Sideways movement of this latch locks a 35 g slide-in battery in a toy drone, and a thumb frees it from below. With x from the craft's middle, z from the ground and y = 0 on the latch's own midline, the pack's side is at x 15.5 with a groove 4.3 mm wide and 1.5 deep, and the pack arrives moving toward −y; the latch runs on a floor from z 16.2 to 17.4, below ribs at z 21.3, in a guide 7.7 mm wide from x 17 to 30.5, with a gate 3.9 mm wide toward the pack and a floor opening from x 21.7 to 29, 5.8 mm wide. A spring 2.8 mm across sits between x 22 and 30.5 when shut and pushes with 3 N, rising to 5 N after 2 mm of travel; 60,000 latches a year, used in dust and grass.

It slides on plastic, in dust and without oil, so I use acetal, injection moulded.

The bolt is 3.4 mm wide and enters the groove by 1.3 mm. Travel of 2 mm then clears the pack by 0.7 mm. On the side where the pack arrives, the tip has a 45° ramp 1.9 mm long, so the pack pushes the latch open by itself. The other side is square and holds.

The body is 7.4 mm wide and 3.8 high, with 0.15 mm of play a side. It starts at x 17, where the guide's end wall stops it when shut. A body that started at x 16.9 would rest 0.1 mm further out, and the bolt would enter the groove by only 1.2 mm. The bolt's root is carried 0.5 mm into the body, so that the two are joined. A pocket 3.1 mm wide, open at the outer end, takes the spring and leaves an arm on each side that keeps the latch straight in its guide.

The thumb tab, 5 x 5.4 mm, passes through the floor down to z 13 and has three ridges for grip. It meets the opening's end after 2 mm and so limits travel. Body and tab are cored from above to avoid sink marks.

The part in CadQuery (millimetres):

```python
"""Battery latch."""

import cadquery as cq

DRAFT = 0.6
WALL = 1.2
PAN_Z = 16.2
LATCH_W = 7.4
LATCH_H = 3.8
LATCH_BITE = 1.3
BOLT_W = 3.4
BOLT_ROOT = 0.5                 # the bolt runs this far into the body, which joins the two
LATCH_X = 17
LATCH_L = 10.5
LATCH_SPRING_X = 22
THUMB_X, THUMB_L, THUMB_W, THUMB_Z, RIDGE_H, RIDGE_W = 22, 5, 5.4, 13, 0.5, 1
SPRING_D = 2.8
PACK_W = 31


def rounded(length, width, radius):
    return cq.Sketch().rect(length, width).vertices().fillet(radius)


PAN_FLOOR_Z = PAN_Z + WALL

low, top, tip = PAN_FLOOR_Z, PAN_FLOOR_Z + LATCH_H, PACK_W / 2 - LATCH_BITE
half = BOLT_W / 2
thumb_mid = THUMB_X + THUMB_L / 2

body = (
    cq.Workplane("XY", origin=(LATCH_X + LATCH_L / 2, 0, low))
    .rect(LATCH_L, LATCH_W)
    .extrude(LATCH_H, taper=DRAFT)
)
bolt = (
    cq.Workplane("XY", origin=(0, 0, low))
    .polyline([
        (LATCH_X + BOLT_ROOT, -half),
        (LATCH_X + BOLT_ROOT, half),
        (tip + 1.9, half),
        (tip, half - 1.9),
        (tip, -half),
    ])
    .close()
    .extrude(LATCH_H, taper=DRAFT)
)

# the thumb tab, with three ridges
thumb = (
    cq.Workplane("XY", origin=(thumb_mid, 0, low))
    .placeSketch(rounded(THUMB_L, THUMB_W, 0.5))
    .extrude(THUMB_Z - low, taper=DRAFT)
)
ridges = (
    cq.Workplane("XY", origin=(thumb_mid, 0, THUMB_Z))
    .pushPoints([(k * (THUMB_L / 2 - 0.7), 0) for k in (-1, 0, 1)])
    .slot2D(THUMB_W - 0.8, RIDGE_W, 90)
    .extrude(-RIDGE_H, taper=15)
)

# the spring's pocket; body and tab are cored
pocket_x0, pocket_x1 = LATCH_SPRING_X - 0.04, LATCH_X + LATCH_L + 1
spring_pocket = (
    cq.Workplane("XY", origin=((pocket_x0 + pocket_x1) / 2, 0, top))
    .rect(pocket_x1 - pocket_x0, SPRING_D + 0.3)
    .extrude(-(SPRING_D + 0.1), taper=DRAFT)
)
core_x0, core_x1 = LATCH_X + 1.1, LATCH_SPRING_X - WALL
body_core = (
    cq.Workplane("XY", origin=((core_x0 + core_x1) / 2, 0, top))
    .placeSketch(rounded(core_x1 - core_x0, LATCH_W - 2 * WALL, 0.4))
    .extrude(low + WALL - top, taper=2)
)
thumb_core = (
    cq.Workplane("XY", origin=(thumb_mid, 0, top - SPRING_D))
    .placeSketch(rounded(THUMB_L - 2 * WALL, 2.2, 0.4))
    .extrude(THUMB_Z + WALL - (top - SPRING_D), taper=2)
)

result = (
    body.union(bolt)
    .union(thumb)
    .union(ridges)
    .cut(spring_pocket)
    .cut(body_core)
    .cut(thumb_core)
)
```
